- The moving track of a peristaltic pump: rollers squeeze a tube against it. It lifts 23 mm to let the tube in.
- Datum: rotor axis, y up, z forward from the pump head's back face.
- Three rollers of 17, 120 degrees apart on a radius of 17, z 18 to 46.5.
- Tubes: 1.6 wall, 4 to 11.1 outside, centred at z 35.5, leaving through both sides, 14 degrees below level. The largest should not bend tighter than 26 at its centre.
- The gap under load must be 2.7. The push is 150 N, and it lifts the bed by 0.45 through play and bending.
- Carrier: steel plate 38 wide, front face at z 13.1, top at y 45. Screws of 3.5 pass it at (±13.5, 36). A setting disc, 15.5 x 4.8, sits on it at (0, 38.45) and moves the bed 0.8 up or down.
- Room: 90 wide; z up to 53.5; at the sides, down to y -21. Between the sides stands the pump's body, 82 wide; its front wall, from z 51, is rounded about the axis on 26.5. Behind z 13.1 there is room beside the carrier only: 44 wide over all, from y 20 up, back to z 9.
- 1,200 a year, wiped with alcohol.

The gap decides the flow, so the track must stay stiff and not creep. I mould it in PPS-GF40 as a ribbed hood with walls of about 2.7 mm.

The track's radius is 17 + 8.5 + 2.7 = 28.2. It is set 0.45 low, so the push lifts it to the right gap. Its arc covers 130 degrees, more than the 120 between rollers, so one roller always shuts the tube. At each end it runs out in a bell mouth of radius 21, round which the largest tube bends on 21 + 5.55 = 26.55. On the track itself it lies on 28.2 - 5.55 = 22.65, which misses the 26. The rollers and the gap fix that, and this part alone cannot mend it: the rollers must move out to a radius of 26 + 5.55 - 2.7 - 8.5 = 20.35, track, hood and pump body must grow with them, and the drive must give more torque.

Two ribs straddle the carrier and are milled after moulding, 38.03 apart. They keep the track centred and square while the setting disc, in a slot 5 deep, moves it up or down. Two bosses take the screws.

The front edge of the track is chamfered, so the tube slips in. The hood slopes to the front, and two side flaps, 2 to 2.5 thick, close the sides behind the tube; its way out, in front of them, stays open.

The model, in FreeCAD:

```python
"""Tube bed."""

import math
import FreeCAD as App
import Part
from FreeCAD import Vector

DRAFT, RIB_DRAFT, SHUT_OFF = 1, 0.5, 3.2  # walls; ribs; edges along which the mould's halves shut on each other
LEAD_IN, BLIND_LEAD_IN = 0.5, 1  # chamfers at the mouth of a seat, and where the user joins things unseen
PILOT = {2.2: 1.8, 2.9: 2.3, 3.5: 2.8}  # holes for thread-forming screws
HEAD_W = 88
HEAD_UP = 49
Z_FLOOR = 9
Z_BODY = 20
Z_WALL = 51
Z_SKIRT = 26
ROLLER_D = 17
ROLLER_ORBIT = 17
TUBE_GAP = 2.7  # under the tube's push: 85% of two tube walls of 1.6
BED_GIVE = 0.45  # that push lifts the bed by 0.25 of play and 0.2 of bending, so the track of the empty head stands this much lower
TRACK_R, TRACK_ANGLE, TRACK_DRAFT = ROLLER_ORBIT + ROLLER_D / 2 + TUBE_GAP, 65, 0.6
TRACK_APEX = TRACK_R / math.cos(math.radians(TRACK_ANGLE)) - BED_GIVE  # where the tangents at its two ends meet
BELL_R, BELL_Y = 21, -1  # the track runs out in two bell mouths, down to this height; the largest tube, 11.1 across, bends round them on 26.5
SLIDE_T = 4
SLIDE_W = 38
Z_SLIDE = Z_FLOOR + 0.1
Z_BED = Z_SLIDE + SLIDE_T
JIB_GAP, JIB_T, JIB_H, JIB_Y = SLIDE_W + 0.03, 2.2, 3, (21.5, 43)  # two milled ribs of the bed straddle the slide: they centre and square the track, and let it rise for setting
BED_SCREW_AT = [(-13.5, 36), (13.5, 36)]
ECCENTRIC, ECCENTRIC_Y, ECCENTRIC_D, ECCENTRIC_T = 0.8, 38.45, 15.5, 4.8  # between slide and bed; it locks itself
BED_ROWS = [(Z_BED, 48, HEAD_UP), (27, 45.8, 46.4), (41, 41.2, 40.8), (53.2, 35.5, 34)]  # the hood: z, half width, top; two flat cheeks cut it to the head's width
Z_BED_POCKET, BED_SCREW_HOLE = 49.5, 24
BED_FLAP, BED_FLAP_X = -20, 42
Z_RETAINER = (Z_BODY + Z_WALL) / 2


def both(half):
    """The whole outline from its right half, which runs upward."""
    return [*half, *((-x, y, *r) for x, y, *r in reversed(half))]


def rect(x0, x1, y0, y1, r=0):
    return [(x1, y0, r), (x1, y1, r), (x0, y1, r), (x0, y0, r)]


def centred(w, h, r=0, at=(0, 0)):
    return rect(at[0] - w / 2, at[0] + w / 2, at[1] - h / 2, at[1] + h / 2, r)


def slope(height, angle):
    return abs(height) * math.tan(math.radians(angle))


def between(rows, z):
    """The row at height z."""
    a, b = next((a, b) for a, b in zip(rows, rows[1:]) if z <= b[0] or b is rows[-1])
    return tuple(u + (v - u) * (z - a[0]) / (b[0] - a[0]) for u, v in zip(a, b))


def corners(points):
    """For each corner of an anticlockwise outline: its place, the ways in and out, and its radius."""
    spots = [Vector(p[0], p[1], 0) for p in points]
    return [(b, (b - a).normalize(), (c - b).normalize(), p[2] if len(p) > 2 else 0) for a, b, c, p in zip(spots[-1:] + spots, spots, spots[1:] + spots[:1], points)]


def inset(points, by):
    """The outline moved inward."""
    moved = []
    for spot, u, v, r in corners(points):
        spot = spot + Vector(-u.y - v.y, u.x + v.x, 0) * (by / (1 + u.dot(v)))
        moved.append((spot.x, spot.y, r and max(r - math.copysign(1, u.cross(v).z) * by, 0.3)))
    return moved


def outline(points, z=0, plane=App.Placement()):
    """A face through the corners (x, y, radius)."""
    ends, edges = [], []
    for spot, u, v, r in corners(points):
        half = math.acos(max(-1, min(1, u.dot(v)))) / 2
        ends.append((spot - u * (r * math.tan(half)), spot + (v - u).normalize() * (r / math.cos(half) - r) if r else None, spot + v * (r * math.tan(half))))
    for (a, middle, b), following in zip(ends, ends[1:] + ends[:1]):
        if middle is not None:
            edges.append(Part.Arc(a, middle, b).toShape())
        if (following[0] - b).Length > 1e-6:
            edges.append(Part.LineSegment(b, following[0]).toShape())
    face = Part.Face(Part.Wire(edges))
    face.Placement = plane * App.Placement(Vector(0, 0, z), App.Rotation())
    return face


def slab(points, z0, z1, draft=0, plane=App.Placement()):
    """Feature: the outline extruded from z0 to z1, narrowing by the draft."""
    base = outline(points, z0, plane)
    if draft:
        end = outline(inset(points, slope(z1 - z0, draft)), z1, plane)
        return Part.makeLoft([base.OuterWire, end.OuterWire], True, True)
    return base.extrude(plane.Rotation.multVec(Vector(0, 0, z1 - z0)))


def rounds(d, z0, z1, at, draft):
    """Feature: round bosses or holes, d across at z0, narrowing by the draft toward z1."""
    way = Vector(0, 0, math.copysign(1, z1 - z0))
    return Part.makeCompound([Part.makeCone(d / 2, d / 2 - slope(z1 - z0, draft), abs(z1 - z0), Vector(x, y, z0), way) for x, y in at])


SIDE = App.Placement(Vector(0, 0, 0), App.Rotation(Vector(0, 1, 0), -90))  # a sketch in z and y, extruded across x
FLANK = App.Placement(Vector(0, 0, 0), App.Rotation(Vector(1, 0, 0), 90))  # a sketch in x and z, extruded toward -y


def arch(z, half, top, foot):
    """A section of the bed: a half circle on two straight sides."""
    spring = top - half
    a, b = Vector(half, foot, z), Vector(half, spring, z)
    c, d = Vector(-half, spring, z), Vector(-half, foot, z)
    return Part.Wire([Part.LineSegment(a, b).toShape(), Part.Arc(b, Vector(0, top, z), c).toShape(),
                      Part.LineSegment(c, d).toShape(), Part.LineSegment(d, a).toShape()])


def hood(sections):
    """A smooth solid through the sections."""
    return Part.makeLoft(sections, True, False, False, 8)


BELL_CORNER = slope(TRACK_APEX - BELL_Y, 90 - TRACK_ANGLE)
TRACK = [(60, -60, 0), (60, BELL_Y, 0), (BELL_CORNER, BELL_Y, BELL_R), (0, TRACK_APEX, TRACK_R), (-BELL_CORNER, BELL_Y, BELL_R), (-60, BELL_Y, 0), (-60, -60, 0)]


def between_flaps():
    """Feature: the room between the bed's flaps, which narrows to the front with the hood."""
    knee, (front, half, _) = BED_ROWS[-2][0], BED_ROWS[-1]
    return slab(both([(BED_FLAP_X, Z_BED), (BED_FLAP_X - slope(knee - Z_BED, SHUT_OFF), knee), (half - 0.5, front)]), -70, 70, plane=FLANK)


def under_bed():
    """The track, its bell mouths and the room between the flaps. The track is true to size at the tube; its draft closes to the front, and the tube's push tilts it level."""
    track = slab(inset(TRACK, -slope(Z_RETAINER - Z_BED, TRACK_DRAFT)), Z_BED, BED_ROWS[-1][0], TRACK_DRAFT)
    return track.common(between_flaps())


def under_flaps():
    """The room under the flaps: they reach down to y -20 behind the tube, and their edges slope up in front to the ends of the bell mouths."""
    front, ramp = BED_ROWS[-1][0], Z_SKIRT + 5
    edge = [(front, BELL_Y + 0.6 + slope(front - ramp, SHUT_OFF)), (ramp, BELL_Y + 0.6), (Z_SKIRT + 0.5, BED_FLAP / 2, 8), (Z_SKIRT, BED_FLAP + slope(Z_SKIRT - Z_BED, SHUT_OFF)), (Z_BED, BED_FLAP)]
    return slab([(Z_BED, -60), (front, -60), *edge], -50, 50, plane=SIDE).cut(between_flaps())


front, wall = BED_ROWS[-1][0], 2.7
cheeks = centred(HEAD_W, 3 * HEAD_UP)

pocket = hood([arch(z, half - wall - 0.1 * k, top - wall - 0.1 * k, -10) for k, (z, half, top) in enumerate((*BED_ROWS[:-1], between(BED_ROWS, Z_BED_POCKET)))])
pocket = pocket.common(slab(inset(cheeks, wall), Z_BED, front, DRAFT))
pocket = pocket.cut(slab(inset(TRACK, -wall), Z_BED - 1, front, -DRAFT))
for x, thick in ((-JIB_GAP / 2 - 1, 3.2), (0, 2), (JIB_GAP / 2 + 1, 3.2)):  # ribs behind the track
    pocket = pocket.cut(slab(centred(thick, 70, at=(x, 30)), front, Z_BED - 1, RIB_DRAFT))
pocket = pocket.cut(rounds(7.2, front, Z_BED - 1, BED_SCREW_AT, RIB_DRAFT))
for x, y in BED_SCREW_AT:  # a web ties each boss to its rib
    pocket = pocket.cut(slab(centred(6, 3.2, at=(x + math.copysign(3.5, x), y)), front, Z_BED - 1, RIB_DRAFT))

p = hood([arch(*row, BED_FLAP - 1) for row in BED_ROWS])
p = p.common(slab(cheeks, Z_BED, front, DRAFT))
p = p.cut(under_bed())
p = p.cut(under_flaps())
p = p.cut(slab(inset(TRACK, -BLIND_LEAD_IN), front, front - BLIND_LEAD_IN - LEAD_IN, 45))  # the tube slips in past this chamfer
p = p.cut(pocket)
p = p.cut(rounds(PILOT[3.5] + 0.3, Z_BED, Z_BED + BED_SCREW_HOLE, BED_SCREW_AT, RIB_DRAFT))
seat_d = ECCENTRIC_D + 0.1  # seat of the eccentric
p = p.cut(slab(centred(2 * ECCENTRIC + seat_d, seat_d, seat_d / 2, (0, ECCENTRIC_Y)), Z_BED, Z_BED + ECCENTRIC_T + 0.2))
for side in (-1, 1):
    jib = ((0, 0), (0, JIB_H - LEAD_IN), (LEAD_IN, JIB_H), (JIB_T - 0.1, JIB_H), (JIB_T, 0))
    p = p.fuse(slab([(side * (JIB_GAP / 2 + x), Z_BED - z) for x, z in jib], -JIB_Y[0], -JIB_Y[1], plane=FLANK))

result = p.removeSplitter()
Part.show(result)
```
